A gear wheel in a robot's column drive runs on a double-row ball bearing that hangs under a cast post. We need the piece that carries the bearing's inner ring and clamps it to the post.

From the post's face: the post has a 30 mm bore, 23 deep, with an M10 thread for 24 mm beyond it. The bearing lies against the face and reaches 23.8 mm down. Its bore is 30 mm, and its inner ring's face is 39.6 mm across; the seal and outer ring beyond that turn. A reducer's top lies 35 mm below the post's face.

The wheel pulls sideways with up to 9.5 kN, at the middle of its teeth, 13 mm below the post's face, in either direction. Everything runs in grease. It must come out from below for a bearing change. One per robot, 300 a year.

A headed stub, drawn up by one central M10 screw, does both jobs. Its 29.98 mm shank passes the bearing and enters the post by 22 of the 23 mm, so the head clamps the ring before the end can touch the floor.

The head is 38 mm across and 5 thick: it covers the inner ring and stays off the turning parts. The screw is countersunk, which leaves the space above the reducer free.

At the post's face the bending moment is 9.5 kN x 13 mm = 124 N m. With the 11 mm screw hole that gives about 48 MPa, so stiffness and fit matter more than strength. It is turned from quenched and tempered 42CrMo4, and the shank is ground, since both bearing and post locate on it.

The part in OpenSCAD (millimetres):

```openscad
// Idler shaft, head down as it hangs. z = 0 on the head's upper face, which clamps the bearing's inner ring; the post's face is at z = 23.8.

$fn = 96;

SCREW = 10;
CLEARANCE = 11;
IDLER_BEARING = [30, 62, 23.8];
IDLER_PILOT = 23;
IDLER_HEAD = [38, 5];
SLIP = 0.02;

function sunk_rim(d) = 1.12 * d + 0.2;

r = (IDLER_BEARING[0] - SLIP) / 2;
head = IDLER_HEAD[0] / 2;
tip = IDLER_BEARING[2] + IDLER_PILOT - 1;
hole = CLEARANCE / 2;
rim = sunk_rim(SCREW);

// A half section revolved about z, with the seat of an ISO 10642 head in its lower face.
module shaft() {
    rotate_extrude()
        polygon([
            [rim, -IDLER_HEAD[1]],
            [head, -IDLER_HEAD[1]],
            [head, 0],
            [r, 0],
            [r, tip - 1],
            [r - 1, tip],
            [hole, tip],
            [hole, rim - hole - IDLER_HEAD[1]]
        ]);
}

shaft();
```
